- Datum: hinge axis, heights from the ground, angles anticlockwise from the arm.
- The part closes a folding quadcopter arm from above, keeps its motor in and makes the arm click open and folded, 104° apart.
- Lower half: meets at 16.4. A band on its barrel rises to 17.6 from 58° to 208°. Its springy loop has a 2.5 mm gap, an inner face 20.6 mm out and a bar with its underside at 18.1.
- Fixed post on the hinge axis, 2.97 mm across near the top; fixed ceiling at 21.4, in a cup 8.8 mm across with its rim at 20.3.
- Fixed leaf spring, 2.9 N/mm, crest at radius 3.1 near height 20.2. It stands at -45° with the arm open, -149° folded.
- Motor, 6 mm across, 16.6 mm out, top at 22.9; it runs hot. Propeller hub from 23.8.
- Two 0.5 mm leads pass from arm to hinge and out at its back.
- Hold open against 1.2 mN m. Thrust 0.12 N; 20 N sideways at the motor.
- 800,000 yearly.

The click is the hard part. A cam inside the barrel has a land at radius 2.38 between two 45° ramps. Open, the leaf stays 0.55 mm up its ramp. If play and moulding error leave 0.36 mm, it presses with just over 1 N on a 2.4 mm lever and holds with 2.5 mN m, twice what is asked. Folded, 0.12 mm only takes up the play. Opposite the cam, a half shell of radius 1.54 bears on the post.

A lip 0.2 mm above the can keeps the motor in. Four windows, 3 mm wide, cool the can and are open at the top, so the mould needs no slide.

The barb stands 0.4 mm into the loop, with a ramp below to spread it. Above the lower half's band, a slot of 0.8 mm lets the leads out of the barrel.

I mould it in nylon 6, which slides well on post and leaf and takes crashes. The beam's wall is 0.75 mm.

The model, in CadQuery:

```python
"""Upper arm."""

import math
import cadquery as cq

ARM = 16.6  # fold hinge to rotor
FOLD = 104  # from open to folded
DRAFT = 1
WALL = 0.9  # ABS shells
PLAY = 0.1  # a side, between mouldings
LEAD_IN = 0.3
RIM_Z = 22.3
FLOOR_Z = 10.6
FLOOR_TOP = FLOOR_Z + WALL
BARREL_R, BARREL_IN = 4.3, 3.45
CUP_TOP = RIM_Z - WALL
END_PLAY = 0.2
BARREL_TOP = CUP_TOP - END_PLAY / 2
POST_R, POST_LEAN = 1.4, 0.09
SEAT_PLAY = 0.05  # the bearing is an open half shell, which the leaf presses against the post
WEB_R, WEB_FROM, WEB_ARC = POST_R + POST_LEAN + SEAT_PLAY, -8, 182  # upper bearing, on the post and opposite the cam
WAY_FROM, WAY_ARC, WAY_Z, WAY_H = 58, 150, 17.6, 0.8  # slot in the barrel by which the leads leave it
WAY_W = 2.4
LEAF_AT = -45
LEAF = [  # height, radii of its back, flank and crest, half widths of its back and crest
    (FLOOR_TOP, 1.8, 2.55, 3.19, 2.05, 0.8),
    (19.2, 2.3, 2.6, 3.11, 1.4, 0.65),
    (19.9, 2.33, 2.5, 3.1, 0.95, 0.36),
    (20.5, 2.38, 2.5, 3.09, 0.93, 0.35),
    (21, 2.43, 2.5, 2.75, 0.8, 0.3),
]
CAM_R, CAM_Z = 2.38, 20.2  # land that the leaf climbs between the two clicks
CAM_RAMP = 45
PRELOAD = 0.55  # open, the leaf still stands this far up its ramp, with the barrel on its axis
PRELOAD_FOLDED = 0.12  # folded, it only takes up the play, so that it can't creep in store
SEAM, SEAM_BEVEL = 16.4, 0.1  # the halves meet in a fine groove
ARM_WALL = 0.75  # nylon
BEAM_ROOT, BEAM_TIP = 3.4, 2.9  # radii on the hinge's and the rotor's axis
BEAM_BLEND = 0.5  # into barrel and pod
POD_R, POD_TOP = 3.8, 23.7
CONE_Z = 7.9
BORE_R = 3.11
BORE_LEAN = 0.07
LIP_R = 2.3  # fingers close over the can
WINDOW_W, WINDOW_Z, WINDOW_CORNER = 3, 19.5, 1.1
DUCT_W = 2.6
DUCT_WALL = 0.65
LOOP_BAR = 18.1
LOOP_X = ARM + POD_R + 0.2
BARB, BARB_W, BARB_LAND, BARB_Z = 0.4, 1.6, 0.3, LOOP_BAR - 0.15
MOTOR_L = 15
MOTOR_Z = CONE_Z + MOTOR_L


def lean(height):
    """What the draft takes over that height."""
    return height * math.tan(math.radians(DRAFT))


def polar(r, angle, y=0):
    a = math.radians(angle)
    return (r * math.cos(a) - y * math.sin(a), r * math.sin(a) + y * math.cos(a))


def upright(points, angle=0, x=0):
    """An outline of (radius, height) in the upright plane at that angle, about the axis at x."""
    plane = cq.Plane((x, 0, 0), polar(1, angle) + (0,), polar(1, angle - 90) + (0,))
    return cq.Workplane(plane).polyline(points).close()


def turned(points, angle=0, arc=360, x=0):
    """That outline, revolved about the upright axis at x."""
    return upright(points, angle, x).revolve(arc, (0, 0), (0, 1))


def beam(inset=0):
    """Upper half of the tapered beam, about its own axis."""
    return (
        cq.Workplane("XY", origin=(0, 0, SEAM))
        .polyline([(0, 0), (ARM, 0), (ARM, BEAM_TIP - inset), (0, BEAM_ROOT - inset)])
        .close()
        .revolve(180, (0, 0), (1, 0))
    )


def barrel(r):
    """From the seam to the top: the barrel, or the room in it."""
    return turned([(0, SEAM), (r, SEAM), (r - lean(BARREL_TOP - SEAM), BARREL_TOP), (0, BARREL_TOP)])


def upper_pod_room():
    under_lip = MOTOR_Z + 2 * PLAY
    return turned([(0, SEAM), (BORE_R + 0.15, SEAM), (BORE_R, SEAM + LEAD_IN), (BORE_R - BORE_LEAN, under_lip), (0, under_lip)], x=ARM)


def cam():
    """The land between the two clicks. The leaf's crest runs down a ramp at each end and draws the arm to its stop."""
    _, _, _, crest, _, nose = LEAF[2]  # where the leaf enters the cam
    folded, opened = (polar(crest - bend, -CAM_RAMP, nose)[0] for bend in (PRELOAD_FOLDED, PRELOAD))  # from the axis to each ramp
    ends = [(LEAF_AT - FOLD, 1, folded), (LEAF_AT, -1, opened)]
    toes, heels = ([polar(r, angle + way * (CAM_RAMP - math.degrees(math.acos(ramp / r)))) for angle, way, ramp in ends] for r in (CAM_R, BARREL_IN + 0.2))
    return (
        cq.Workplane("XY", origin=(0, 0, CAM_Z))
        .moveTo(*toes[0])
        .threePointArc(polar(CAM_R, LEAF_AT - FOLD / 2), toes[1])
        .lineTo(*heels[1])
        .threePointArc(polar(BARREL_IN + 0.2, LEAF_AT - FOLD / 2), heels[0])
        .close()
        .extrude(BARREL_TOP - CAM_Z)
    )


# Barrel, hollow beam and solid pod
solid_pod = turned([(0, SEAM), (POD_R, SEAM), (POD_R - lean(POD_TOP - SEAM), POD_TOP), (LIP_R, POD_TOP), (LIP_R, MOTOR_Z), (0, MOTOR_Z)], x=ARM)
arm = beam().union(barrel(BARREL_R)).union(solid_pod)
arm = arm.edges("%BSPLINE").fillet(BEAM_BLEND)
arm = arm.faces("<Z").edges().chamfer(SEAM_BEVEL)
arm = arm.cut(beam(ARM_WALL).cut(barrel(BARREL_R)).cut(solid_pod))
arm = arm.cut(barrel(BARREL_IN))
arm = (
    arm.edges("%CIRCLE")
    .filter(lambda e: abs(e.Center().z - BARREL_TOP) < 0.001)
    .sort(lambda e: e.Length())[-1]
    .chamfer(0.1)
)
arm = arm.cut(cq.Workplane(origin=(BARREL_R, 0, SEAM)).box(BARREL_R, WAY_W, WAY_W))  # leads, from the beam into the barrel

arm = arm.edges(">Z").sort(lambda e: e.Length())[-1].fillet(0.25)
pod = ARM + BORE_R + 0.2
barb = upright([(pod, SEAM), (LOOP_X - 0.15, SEAM), (LOOP_X + BARB, BARB_Z - BARB_LAND), (LOOP_X + BARB, BARB_Z), (pod, BARB_Z)])
arm = arm.union(barb.extrude(BARB_W / 2, both=True))
arm = arm.cut(upper_pod_room())

# Four windows cool the can and leave four fingers over it.
window_h = POD_TOP - WINDOW_Z + 1
head = (WINDOW_W - 0.1) / 2
foot = head - lean(window_h)
window = (
    cq.Sketch()
    .polygon([(-foot, 0), (foot, 0), (head, window_h), (-head, window_h), (-foot, 0)])
    .vertices("<Y")
    .fillet(WINDOW_CORNER)
)
for angle in (45, 135):
    plane = cq.Plane((ARM, 0, WINDOW_Z), polar(1, angle + 90) + (0,), polar(1, angle) + (0,))
    arm = arm.cut(cq.Workplane(plane).placeSketch(window).extrude(POD_R + 0.2, both=True))

arm = arm.cut(cq.Workplane(origin=(ARM - POD_R, 0, SEAM)).box(POD_R, DUCT_W - 2 * DUCT_WALL, WAY_W))  # leads
r0, r1, way_top = BARREL_IN - 0.2, BARREL_R + 0.2, WAY_Z + WAY_H
arm = arm.cut(turned([(r0, SEAM), (r1, SEAM), (r1, way_top), (r0, way_top)], WAY_FROM, WAY_ARC))
arm = arm.union(cam())
wall = BARREL_IN + 0.2
arm = arm.union(
    turned([(WEB_R, CAM_Z), (wall, CAM_Z), (wall, BARREL_TOP), (WEB_R + LEAD_IN, BARREL_TOP), (WEB_R, BARREL_TOP - LEAD_IN)], WEB_FROM, WEB_ARC)
)

result = arm
```
